A delivery robot's drive wheel turns on a fixed 15 mm shaft with two flats 12 mm apart, which lies in a downward-open slot of a 25 mm wide suspension arm; this part closes the slot and keeps the shaft from turning or tipping. Measured from the shaft's centre, the lower flat is 6 mm down and 9 mm wide, the arm's underside is 5 mm down, and the arm has M6 threads 16 mm ahead and 16 mm behind. The motor reacts with up to 9 N m about the shaft, the wheel presses up with as much as 480 N, 50 mm outboard of the arm's middle, the part must come out downward through an opening 43 mm across and 56 mm along the arm, and 2,000 are needed a year.

I clamp the shaft between the slot's roof and a plain block, 25 x 50 x 10 mm. The flat stands 1 mm below the arm, so the block bears on the shaft alone and both screws squeeze it.

At 5 kN a screw the clamp force is 10 kN. Pressure stays over the whole 9 mm flat up to 10 kN × 9/6 mm = 15 N m, above the motor's 9. Along the 25 mm width the same sum gives 42 N m, against 480 N × 50 mm = 24 N m from the wheel. With both at their peak one corner of the flat unloads, but the clamp holds.

The screws sit 32 mm apart, so the block bends in the middle: 5 kN × 13.75 mm = 69 N m over 417 mm³ is 165 MPa. 6061-T6 takes that with 10 mm of thickness.

Nothing here needs milling. The block is sawn from flat bar, drilled 6.6 mm twice in a jig, and tumbled.

The part in build123d (millimetres):

```python
"""Axle cap. Bears on the shaft's lower flat and stands 1 clear of the arm, so that its screws squeeze. That flat is at z = 0, 6 below the shaft's centre."""

import math
from build123d import *

SIDES = (-1, 1)
ARM_BAR = 25
CAP_L, CAP_T, CAP_SCREW_Y = 50, 10, 16


def peg(plane, d, length, draft=0.0):
    """A round that starts on a plane with diameter d and grows by its draft."""
    if not draft:
        return Solid.make_cylinder(d / 2, length, plane)
    return Solid.make_cone(d / 2, d / 2 + length * math.tan(math.radians(draft)), length, plane)


def facing(at, way):
    return Plane(at, z_dir=way)


def drill_through(planes, d, reach=15):
    add([peg(plane.offset(-reach), d, 2 * reach) for plane in planes], mode=Mode.SUBTRACT)


def level(spots, z, way=1):
    return [facing((*spot, z), (0, 0, way)) for spot in spots]


with BuildPart() as cap:
    Box(ARM_BAR, CAP_L, CAP_T, align=(Align.CENTER, Align.CENTER, Align.MAX))
    drill_through(level([(0, way * CAP_SCREW_Y) for way in SIDES], 0), 6.6)

result = cap.part
```
